Radio noise must not escape between the metal port block of an optical module and the two housing halves that close round it. Where it is sealed, the block is 8.3 mm high and 12.8 mm wide at its top, 12.65 mm at its foot; facing it all round is a groove 1.2 mm wide and 0.8 mm deep, split between the halves. Side seals of the housing end 7.3 mm either side of the block's centre and must touch this piece. It is slipped on by hand before the housing closes, works at up to 70 °C, and should be squeezed 10 to 25%; 20,000 a year.

This is a closed ring of silicone filled with nickel and graphite, which conducts and stays soft at 70 °C. Its outline is flat, so a steel-rule die cuts it from 0.8 mm sheet.

The band is 1.0 mm wide above and below the block and 1.05 mm at its sides. In the 0.8 mm deep groove that gives a squeeze of 20%, and of 17 to 24% along the tapering sides. Rubber does not shrink in volume, so it needs room to spread: its largest section, 1.05 x 0.8, fills 88% of the 1.2 x 0.8 groove.

The opening is 12.7 x 8.3 mm, 0.1 mm narrower than the block's top, so the ring stays where it is put until the halves close. Free, its outer edge lies 7.4 mm from the centre, 0.1 mm beyond the ends of the side seals, so they press on it. The outer corners are rounded at 0.5 mm.

The part in FreeCAD (millimetres):

```python
"""Port gasket. The ring round the receptacle, at its free size."""

import FreeCAD as App
import Part
from FreeCAD import Vector

GAP = 0.1  # the opening is this much narrower than the block's top
ROOT_R = 0.5
RING = (0.8, 1)
LC_WIDTH = 12.8
LC_TOP = 3.15
LC_BOTTOM = -5.15

width, height = LC_WIDTH - GAP, LC_TOP - LC_BOTTOM
outer_width, outer_height = LC_WIDTH + 2 * RING[1], height + 2 * RING[1]

gasket = Part.makeBox(
    outer_width, outer_height, RING[0], Vector(-outer_width / 2, -outer_height / 2, 0)
)
corners = [e for e in gasket.Edges if e.BoundBox.ZLength > RING[0] / 2]
gasket = gasket.makeFillet(ROOT_R, corners)

opening = Part.makeBox(width, height, RING[0] + 2, Vector(-width / 2, -height / 2, -1))
gasket = gasket.cut(opening)

result = gasket
Part.show(result)
```
